Each end of a permanent-magnet rotor needs a ring that closes it and gives the balancer somewhere to add weight.

Seen from the motor axis: the shaft seat is 32.04 mm across, and the ring goes on from the shaft's rear. The steel core is 68 mm across. On it sit magnets, crowned to 76 mm, that end flush with the core. A 0.2 mm glass band is wound over the magnets and both rings. The stator's bore outside is 77.6 mm. At the front end, a 40 mm shaft collar stands 3 mm from the core.

The rotor turns at 2,000 rpm and runs at about 100 °C. Balancing is done with putty, which must stay put. The ring must not draw the magnets' flux away from the air gap. Two per motor make 20,000 a year.

An ordinary steel ring would touch the ends of north and south magnets and short their flux. Stainless 304 is practically non-magnetic, and can be blanked from 3 mm strip, which fills the space between collar and core.

The outside is 76 mm, level with the magnets' crowns, so the band runs straight across and leaves 0.6 mm to the stator.

The bore is turned to 32 mm after blanking, as a punched edge is too rough for a press fit. It grips the shaft by 0.04 mm. A 0.5 mm chamfer on one side starts it on the shaft.

Twelve 5 mm holes at radius 31 mm take the putty. They lie wholly over the 68 mm core, which closes their far end, and their walls hold the putty against spin. One full hole is 59 mm³. At 2 g/cm³ it corrects 0.12 g × 31 mm = 3.7 g·mm.

CAD program (build123d, mm):

```python
"""Balance ring. Ends the packs and the magnet rows; its holes take the balancing putty"""

from build123d import *

LEAD_IN = 0.5
CORE_D = 68
CORE_BORE = 32
MAGNET_CROWN = 4
ROTOR_D = CORE_D + 2 * MAGNET_CROWN
BALANCE_T, BALANCE_HOLES, BALANCE_HOLE, BALANCE_HOLE_AT = 3, 12, 5, 31


def annulus(outside, bore, plane=Plane.XY):
    with BuildSketch(plane) as sketch:
        Circle(outside / 2)
        Circle(bore / 2, mode=Mode.SUBTRACT)
    return sketch.sketch


with BuildPart() as part:
    extrude(annulus(ROTOR_D, CORE_BORE), BALANCE_T)
    chamfer(part.edges().filter_by(GeomType.CIRCLE).group_by(SortBy.RADIUS)[0].sort_by(Axis.Z)[0], LEAD_IN)
    with PolarLocations(BALANCE_HOLE_AT, BALANCE_HOLES):
        Hole(BALANCE_HOLE / 2)

result = part.part
```
